- This upright plate carries one end of a toy car's driven axle and one side of its spoiler. The car needs one left and one right: 40,000 a year.
- All positions are from the axle's centre, x forward.
- Axle: steel, 2 mm, turning at up to 700 rpm. It loads the plate with up to 0.7 N in running, for 20 hours in dry rooms, and 1.5 N for a moment on sudden reversal.
- Deck: a tab 10 mm wide and 2 mm thick reaches 2 mm out of its edge, centred over the axle, 2.5 to 4.5 mm above it. Beside it the deck is open from x -23 to 24.5.
- Spoiler: lies on the plate at 22°, rising to the rear. Its slot, 9.9 x 2 mm, is centred at x -14.5, 32.1 mm up.
- Tyre: Ø39, 4.5 mm outboard of the deck's edge.
- A child pushes it on by hand, without glue.

Even at 1.5 N on a 2 x 2 mm bearing area the pressure is only 0.38 MPa, so the axle can run straight in wood. The plate is laser-cut from 2 mm plywood, which also leaves 2.5 mm to the tyre.

The axle hole is 2.2 mm. The deck's tab enters a 9.9 mm slot just above it. Only 1.4 mm of wood lies between hole and slot, but the tab bears directly on that bridge, so the wheel's load goes straight up into the deck.

A skirt fills the deck's opening with 0.2 mm of play at each end. Beyond it the plate's ends rest on the deck and stop it from rocking.

The top edge slopes at 22° and carries a 10 mm tab with tapered corners for the spoiler. Two windows lighten the plate. They leave a band of about 9 mm under the slope and a 4 mm sill above the slot.

The part in CadQuery (millimetres):

```python
"""Rear plate."""

import math
import cadquery as cq

PLY = 2
GRIP = 0.1  # a slot is this much shorter than its tab, and as wide as the sheet; a trial cut sets both for each batch
TAB_TAPER = (0.4, 0.7)  # off each corner of a tab, across and along; across the sheet the kerf's wider mouth leads it in
SLIDE = 0.2  # play where plates only pass each other
TAB = 10  # side plates and spoiler
TYRE_R = 19.5
AXLE_Z = TYRE_R
AXLE_HOLE = 2.2
DECK_Z = AXLE_Z + 2.5
DECK_TOP = DECK_Z + PLY
REAR_WELL = (-23, 24.5)
SEAT = DECK_TOP - AXLE_Z  # the ends of a side plate lie on the deck
SKIRT, SKIRT_CORNER = 4.5, 3.5  # below the axle
RAMP, RAMP_H = 22, 26.2  # slope of the rear plates' top edge, and its height over the axle
REAR_PLATE_ENDS = (-30.5, 34.5)
REAR_WINDOWS = ([(-8, 19.7), (-8, 8.5), (18.5, 8.5), (18.5, 9.5)],
                [(-20.5, 8.5), (-11.5, 8.5), (-11.5, 21.1), (-25, 26.5), (-25, 18), (-20.5, 15.5)])
SPOILER_X, SPOILER_TAB_AT = -2, 13.5


def ramp(x):
    """The point of the rear plate's top edge at x."""
    return x, RAMP_H - x * math.tan(math.radians(RAMP))


def tab(width):
    """A tab with tapered corners, which stands toward +y on an edge along x."""
    half = [(width / 2, -PLY), (width / 2, PLY - TAB_TAPER[1]), (width / 2 - TAB_TAPER[0], PLY)]
    return half + [(-x, y) for x, y in half[::-1]]


def skirt(rear, front):
    """The part of a side plate that hangs in the wheel well and carries the axle."""
    rear, front, knee = rear + SLIDE, front - SLIDE, SKIRT_CORNER - SKIRT
    return [(rear, SEAT), (rear, knee), (rear + SKIRT_CORNER, -SKIRT), (front - SKIRT_CORNER, -SKIRT), (front, knee), (front, SEAT)]


rear, front = REAR_PLATE_ENDS
plate = (
    cq.Workplane("XY")
    .polyline([(front, SEAT), ramp(front), ramp(rear), (rear, SEAT)] + skirt(*REAR_WELL))
    .close()
)
for window in REAR_WINDOWS:
    plate = plate.polyline(window).close()
plate = (
    plate
    .moveTo(0, SEAT - PLY / 2).rect(TAB - GRIP, PLY)
    .moveTo(0, 0).circle(AXLE_HOLE / 2)
    .extrude(PLY)
)

spoiler_tab = (
    cq.Workplane("XY", origin=(*ramp(SPOILER_X), 0))
    .transformed(rotate=(0, 0, -RAMP))
    .center(-SPOILER_TAB_AT, 0)
    .polyline(tab(TAB))
    .close()
    .extrude(PLY)
)

result = plate.union(spoiler_tab)
```
